This part takes the torque from a robot joint's gear to the next link: 1,070 N m at the peak, as twist or as bending. Datum: the joint's axis and the housing's front face, z = 0, positive into the housing.

- Gear: output face at z = 12, bore 120 mm, eight M8 threads on a 140 circle, the first at 22.5°.
- Shaft seal for 175 mm, between z = 1 and 11.
- Next link: a socket of 175 mm bore, 20 mm deep, its mouth at z = −1. Twenty radial M6 countersunk screws, the first at 9°, and one 6 mm clocking pin at 0° sit at half its depth.
- A wire tube of 25 mm outside and 22 mm bore starts at z = 4 and must turn with this part.

Grease inside, dust and splashes outside. We build 240 a year.

Everything here is round about one axis, so the flange is turned from 6061 bar in two set-ups. A drilling jig places the radial holes.

One outside diameter of 174.9 mm serves twice: as the seal's track and as the spigot in the next link's socket. It needs hard anodising, because bare aluminium would wear under the lip.

A 12 mm disc bolts to the gear, centred by a 3 mm pilot in its bore. Eight M8 at 70 mm radius carry 1,070 / (0.07 × 8) = 1.9 kN each, by friction.

The rim is bored to 157 mm, which leaves a wall of 9 mm, one and a half diameters of thread for the M6 screws. Twenty of them share the twist at 611 N each; in bending the worst takes about twice that.

The wire tube is bonded in a seat 11 mm deep. The 22 mm way in front of it has a 1 mm chamfer, so that no edge cuts the wires.

The part in CadQuery (millimetres):

```python
"""Large flange."""

import cadquery as cq

SLIP = 0.04  # a pilot's clearance on the diameter
BOND = 0.06  # a bonded seat's
LEAD = 0.5  # lead-in chamfer
GAP = 1  # between two links
CLEAR = {2.5: 2.9, 3: 3.4, 4: 4.5, 5: 5.5, 6: 6.6, 8: 9, 10: 11, 12: 13.5, 16: 16.5}

tube_d, tube_wall = 25, 1.5
flange_d = 175  # the output flange, on which the seal runs
gear_bore = 120
out_pcd = 140
out_screw = 8
out_z = 12

PILOT = 3
TUBE_Z = 4
OUT_SCREWS = 8

bore, depth, screw, count = flange_d, 20, 6, 20  # the socket's bore and depth, and the screws' thread and count
CLOCK_PIN = 6

front, hollow, way = -GAP - depth, bore - 2 * (screw + 3), tube_d - 2 * tube_wall
top = out_z + PILOT
outer_r = (flange_d - 0.1) / 2
pilot_r = (gear_bore - SLIP) / 2
seat_r = (tube_d + BOND) / 2

flange = (
    cq.Workplane("XZ")
    .polyline([
        (hollow / 2, 0),
        (hollow / 2, front + LEAD),
        (hollow / 2 + LEAD, front),
        (outer_r - 1, front),
        (outer_r, front + 1),
        # toward the reducer: the seal's track, the pilot, and the wire tube's seat
        (outer_r, out_z - 1),
        (outer_r - 1, out_z),
        (pilot_r, out_z),
        (pilot_r, top - LEAD),
        (pilot_r - LEAD, top),
        (seat_r + LEAD, top),
        (seat_r, top - LEAD),
        (seat_r, TUBE_Z),
        (way / 2, TUBE_Z),
        (way / 2, 1),
        (way / 2 + 1, 0),
    ])
    .close()
    .revolve(360, (0, 0), (0, 1))
)

out_holes = (
    cq.Workplane("XY")
    .polarArray(out_pcd / 2, 180 / OUT_SCREWS, 360, OUT_SCREWS)
    .circle(CLEAR[out_screw] / 2)
    .extrude(out_z)
)
flange = flange.cut(out_holes)


def spigot_hole(d, angle):
    """A hole into the spigot's side, started proud of the curved face."""
    return (
        cq.Workplane("YZ", origin=(bore / 2 + 1, 0, -GAP - depth / 2))
        .circle(d / 2)
        .extrude(-(2 * screw + 2))
        .rotate((0, 0, 0), (0, 0, 1), angle)
    )


for n in range(count):
    flange = flange.cut(spigot_hole(screw, 360 / count * (n + 0.5)))
flange = flange.cut(spigot_hole(CLOCK_PIN, 0))

result = flange
```
